The earth lead of a small motor ends in a ring terminal, which needs its own screw on the inside of the housing's aluminium rear wall. Distances count from the wall's inner face.
- Wall: 4 mm thick, tapped M3 right through. A flat plate and a gasket lie against its far side, so nothing may stand out there.
- Terminal: ring 0.5 thick, hole 3.2, 5.5 across.
- Spring lock washer between terminal and screw head: 1 thick when flat, bore 3.1, 5.6 across.
- Potted winding: a solid face 4.0 from the wall, brought in after the screw is tight. It must not touch the head.
- The screw is driven from the open end of the housing, about 50 mm deep, and must resist light corrosion.
- Quantity: 20,000 a year.

Height decides this screw. Terminal and washer take 1.5 of the 4.0 mm in front of the winding, which leaves 2.5 for the head. A socket cap head of 3 mm would hit the potting. A button head to ISO 7380 is 1.65 high and leaves 0.85 free.

The length is 5 mm: 1.5 passes through terminal and washer, and 3.5 sits in the 4 mm wall, so the tip stays 0.5 short of the wall's far side.

The head is 5.7 across and covers the lock washer. Its 2 mm hexagon socket holds the screw on a long key, which helps at the bottom of the housing.

It is a standard headed steel screw, zinc plated, so I buy it.

The model, in CadQuery:

```python
"""Earth screw. ISO 7380 M3 x 5; its low head clears the potting.

z = 0 is the underside of the head, 1.5 from the wall's inner face; +Z points away from the wall, toward the winding."""

import math

import cadquery as cq


def shank(d, length):
    tip = 0.12 * d
    return [(0, -length), (d / 2 - tip, -length), (d / 2, tip - length), (d / 2, 0)]


screw = (
    cq.Workplane("XZ")
    .polyline([(0, 1.65), *shank(3, 5), (2.85, 0), (2.85, 0.25)])
    .radiusArc((1.15, 1.65), -3.5)
    .close()
    .revolve(360, (0, 0, 0), (0, 1, 0))
)
socket = (
    cq.Workplane("XY")
    .workplane(offset=1.65)
    .polygon(6, 2 / math.cos(math.pi / 6))
    .extrude(-1.05)
)

result = screw.cut(socket)
```
